To cut the foil of wine bottles, a corkscrew needs a small folding blade with at least 16 mm of edge that opens 120° or more by thumbnail. It turns on a Ø2.8 pin in a 2.1 mm slot; from that pin, x to the handle's tail and y to its open side, the shut blade rests on a Ø2.8 pin at (9.6, −1.4), must end before x = 31, and is covered by the walls down to y = −7.3 at x = 18. A leaf spring 1.2 mm thick, sloping 11.5° down towards the tail, presses towards the pin with about 20 N, its underside 3.7 mm away and its end at (−2.6, 4.3); that end is held lengthwise and can stop the open blade. Yearly need: 300,000, washed often.

Frequent washing and a lasting edge point to 420 stainless, hardened to 50 to 54 HRC. The blade is blanked from 1.8 mm sheet, which leaves 0.15 mm on each side in the slot, then hardened, ground and polished.

The edge is 18 mm long. Its eight scallops, just under 0.4 mm deep, bite into foil and are form-ground together with the single 25° bevel. Shut, the edge lies between the walls and the tip stops at x = 29.6. The spine stands out at the back, with a nail nick at x = 18, clear of the walls.

The tang does the holding. It has one flat for the shut blade and one for the open blade, and each leans so that it meets the spring at one corner. At 152° a square on the tang's back meets the spring's end. Cutting pushes the blade further open, so the stop takes that load. A kick near the pivot rests on the stop pin when shut.

The model, in CadQuery:

```python
"""Knife."""

from math import cos, radians, sin, tan
import cadquery as cq

WORM_AT, WORM_TILT = (21, 3.8), -5.5
RIVET_D = 2.8
HOLE_D = 3
STOP_AT = (9.6, -1.4)  # the knife shuts on the stop pin here, which keeps its nick in reach
HEEL = 3
HEEL_W = 5.5
HEEL_R = 0.25
KNIFE_T = 1.8
KNIFE_OPEN = 152
SPINE = [(-0.3, -9.7, 0.8), (23.9, -12.4, 14), (28.9, -9.8, 1.5)]
EDGE_TIP, EDGE_ANGLE, EDGE_L, BEVEL = (29.6, -7.2), 172, 18, 25
TEETH, TOOTH_DEPTH, TOOTH_R = 8, 0.5, 1.5  # scallops, form-ground with the bevel
NICK_AT = (18, -10.7, KNIFE_T / 2)
NICK_R, NICK_W, NICK_DIP, NICK_SLOPE = 10, 2, 0.7, 32  # the crescent left by the rim of a leaning disc
LEAF_T = 1.2
LEAF_TILT = -11.5
LEAF_NOSE = -3.4


def turned(x, y, angle):
    """A point turned about the origin."""
    a = radians(angle)
    return x * cos(a) - y * sin(a), x * sin(a) + y * cos(a)


HEEL_LEAN = radians(WORM_TILT - LEAF_TILT)
HEEL_REACH = (HEEL_W / 2 - HEEL_R) * cos(HEEL_LEAN) + (HEEL - HEEL_R) * sin(HEEL_LEAN) + HEEL_R
TANG_R = turned(*WORM_AT, -LEAF_TILT)[1] - HEEL_REACH - LEAF_T  # the leaf runs over the tang and under the worm's heel
TANG_FLAT, TANG_RELIEF, TANG_RISE, TANG_CORNER = 2.5, 0.5, 0.1, 0.9  # each flat of the tang leans, and meets the leaf at one corner


def outline(corners, z):
    """The closed outline through a list of corners (x, y, radius), at height z."""
    points = [cq.Vector(x, y) for x, y, _ in corners]
    path = cq.Workplane(origin=(0, 0, z))
    for i, (corner, (_, _, r)) in enumerate(zip(points, corners)):
        back = (points[i - 1] - corner).normalized()
        ahead = (points[(i + 1) % len(points)] - corner).normalized()
        half = back.getAngle(ahead) / 2
        start = corner + back * (r / tan(half))
        path = path.lineTo(start.x, start.y) if i else path.moveTo(start.x, start.y)
        if r:
            middle = corner + (back + ahead).normalized() * (r / sin(half) - r)
            end = corner + ahead * (r / tan(half))
            path = path.threePointArc((middle.x, middle.y), (end.x, end.y))
    return path.close()


def on_edge(along, inward=0):
    """A point measured from the knife's tip along its edge, and from there into the blade."""
    x, y = turned(along, inward, EDGE_ANGLE)
    return EDGE_TIP[0] + x, EDGE_TIP[1] + y


def on_tang(along, opened, out=0):
    """A point of the tang that lies under the leaf when the knife is opened so far."""
    return turned(along, TANG_R + out, LEAF_TILT + opened)


def knife_outline():
    choil, kick_y = on_edge(EDGE_L + TANG_CORNER), STOP_AT[1] - RIVET_D / 2
    kick = [choil, (choil[0], kick_y), (STOP_AT[0] - RIVET_D / 2, kick_y)]
    shut_flat = [on_tang(TANG_FLAT, 0, -TANG_RELIEF), on_tang(-TANG_FLAT, 0, TANG_RISE)]
    open_flat = [on_tang(TANG_FLAT, KNIFE_OPEN, TANG_RISE), on_tang(LEAF_NOSE, KNIFE_OPEN, -TANG_CORNER)]
    back_square = on_tang(LEAF_NOSE, KNIFE_OPEN, LEAF_T)  # the open knife stops on the leaf's end
    return [*SPINE, (*on_edge(0), 0), *[(*p, TANG_CORNER) for p in (*kick, *shut_flat, *open_flat, back_square)]]


def knife_edge():
    """The scalloped edge, from the tip to the choil."""
    zigzag = [
        (*on_edge(k * EDGE_L / TEETH / 2, k % 2 * TOOTH_DEPTH), TOOTH_R if k > 0 and k % 2 else 0)
        for k in range(-1, 2 * TEETH)
    ]
    return [*zigzag, (*on_edge(EDGE_L, TOOTH_DEPTH), 0)]


# bevel on the underside
slope = cq.Vector(*turned(0, cos(radians(BEVEL)), EDGE_ANGLE), -sin(radians(BEVEL)))
ground = outline(
    [*knife_edge(), (*on_edge(EDGE_L, -EDGE_L), 0), (*on_edge(-1, -EDGE_L), 0)],
    KNIFE_T / 2,
)
bevel = cq.Solid.extrudeLinear(ground.val(), [], slope * EDGE_L)

# nail nick
nick = (
    cq.Workplane(cq.Plane(cq.Location(NICK_AT, (NICK_SLOPE - 90, 0, 0))))
    .moveTo(0, NICK_DIP - NICK_R)
    .circle(NICK_R)
    .extrude(NICK_W)
)

knife = (
    outline(knife_outline(), -KNIFE_T / 2)
    .moveTo(0, 0)
    .circle(HOLE_D / 2)
    .extrude(KNIFE_T)
    .cut(cq.Workplane(obj=bevel))
    .cut(nick)
)

result = knife
```
